- Front frame of a robot's operating head; it holds the touch screen and a small camera.
- Datum: centre of the seam with the rear half; z toward the user, y up the screen.
- The rear half is 262 x 180 with R14 corners at the seam. Its 2.9 mm tapping screws come from behind at (±119, ±77), through posts that end 6 behind the seam, and reach 7 beyond them.
- Screen: glass 229 x 149 x 5, active area 218 x 136, centred, fitted from behind.
- Camera: 24 x 8 x 8, lens barrel Ø5.6 and 2 high, centred at y 81.
- Nothing may stand more than 10 in front of the seam.
- Fingers press on the glass; a leaning person may push with 200 N.
- Wiped with mild cleaner; 1,000 a year.

The glass has 5.5 to 6.5 mm of border round its active area, and that border is all there is to hold it by. The frame's window is 219 x 137, so a rim of 5 to 6 mm stays for the adhesive, and no clips are needed. A push pulls the glass back off the rim, and only the adhesive resists. At the centre, 200 N loads its 4,100 mm² with 0.05 MPa; at a corner of the active area, the adhesive there takes about 0.2 MPa. Foam tape is good for only some 0.08 MPa, so the glass is bonded with an elastic polyurethane adhesive of at least 2 MPa. A 6 mm hole above the window takes the camera's barrel.

It is moulded in ABS, face up, with a 2.5 mm wall. The frame is 8 mm deep, which takes the 5 mm glass ahead of the seam. The sides lean in 2° as draft, and the front edge is rounded R4.

Four bosses at the corners reach back 6 mm past the seam to meet the rear half's posts. They have 2.3 mm holes, 10 deep, for tapping screws from behind, so the front stays plain. The gate is on the rim that the rear half covers.

The model, in build123d:

```python
"""Head bezel. The seam lies at z = 26 here; z = 0 is the back of the rear half."""

import math
from build123d import *

CORNERS = ((1, -1), (-1, 1), (1, 1), (-1, -1))
HEAD = (262, 180)
HEAD_R = 14
HEAD_BACK = 26
HEAD_FRONT = 34
HEAD_WALL = 2.5
HEAD_SCREWS = [(119 * a, 77 * b) for a, b in CORNERS]
SCREEN_ACTIVE = (218, 136)
IMAGE_Y = 81
PILOT_D = 2.3
BOSS_D = 6.5
UP = (0, 0, 1)
DOWN = (0, 0, -1)
AHEAD = (1, 0, 0)
HIGH = (Align.CENTER, Align.CENTER, Align.MAX)


def slope(angle):
    return math.tan(math.radians(angle))


def at(x, y, z, way=UP, across=None):
    """A place whose z points along way."""
    return Plane((x, y, z), x_dir=across or ((0, 1, 0) if abs(way[0]) > 0.9 else AHEAD), z_dir=way).location


def level(points, z, way=UP):
    return [at(x, y, z, way) for x, y in points]


def oblong(length, width, radius, centre=(0, 0)):
    with BuildSketch() as face:
        with Locations(centre):
            RectangleRounded(length, width, radius)
    return face.sketch


def drill(d, places, depth):
    """Holes into the faces at places; a tapped hole has its thread's diameter."""
    with Locations(*places):
        Cylinder(d / 2, depth, align=HIGH, mode=Mode.SUBTRACT)


def peg(d, places, length, mode=Mode.ADD):
    """Moulded bosses or their cored holes, d across at places and drafted toward the wall behind them."""
    root = d + 2 * length * slope(0.6) * (1 if mode == Mode.ADD else -1)
    with Locations(*places):
        Cone(root / 2, d / 2, length, align=HIGH, mode=mode)


def stack(*rows, mode=Mode.ADD):
    """A body with straight flanks through rows of (outline, z)."""
    loft([Pos(0, 0, z) * face for face, z in rows], ruled=True, mode=mode)


def rim_at(part, z, wire=0):
    """The edges of the outer (0) or inner (1) rim of the level face at z."""
    face = [f for f in part.faces().filter_by(Plane.XY) if abs(f.center().Z - z) < 1e-3][0]
    return [face.outer_wire(), *face.inner_wires()][wire].edges()


def head_body(z0, z1, wall=0):
    """The head between two heights of its own frame; it is widest at the seam of its halves."""
    inset = lambda z: wall + abs(z - HEAD_BACK) * slope(2)
    with BuildPart() as body:
        stack(*[(oblong(HEAD[0] - 2 * inset(z), HEAD[1] - 2 * inset(z), HEAD_R - inset(z)), z) for z in (z0, z1)])
        fillet(rim_at(body.part, max(z0, z1, key=inset)), 4 - wall)
    return body.part


with BuildPart() as bezel:
    add(head_body(HEAD_BACK, HEAD_FRONT))
    add(head_body(HEAD_BACK, HEAD_FRONT - HEAD_WALL, HEAD_WALL), mode=Mode.SUBTRACT)
    peg(BOSS_D, level(HEAD_SCREWS, HEAD_BACK - 6, DOWN), HEAD_FRONT - HEAD_BACK + 5)
    peg(PILOT_D, level(HEAD_SCREWS, HEAD_BACK - 6, DOWN), 10, Mode.SUBTRACT)
    extrude(Pos(0, 0, HEAD_BACK) * oblong(SCREEN_ACTIVE[0] + 1, SCREEN_ACTIVE[1] + 1, 2), HEAD_FRONT, mode=Mode.SUBTRACT)
    drill(6, [at(0, IMAGE_Y, HEAD_FRONT)], HEAD_WALL)

result = bezel.part
```
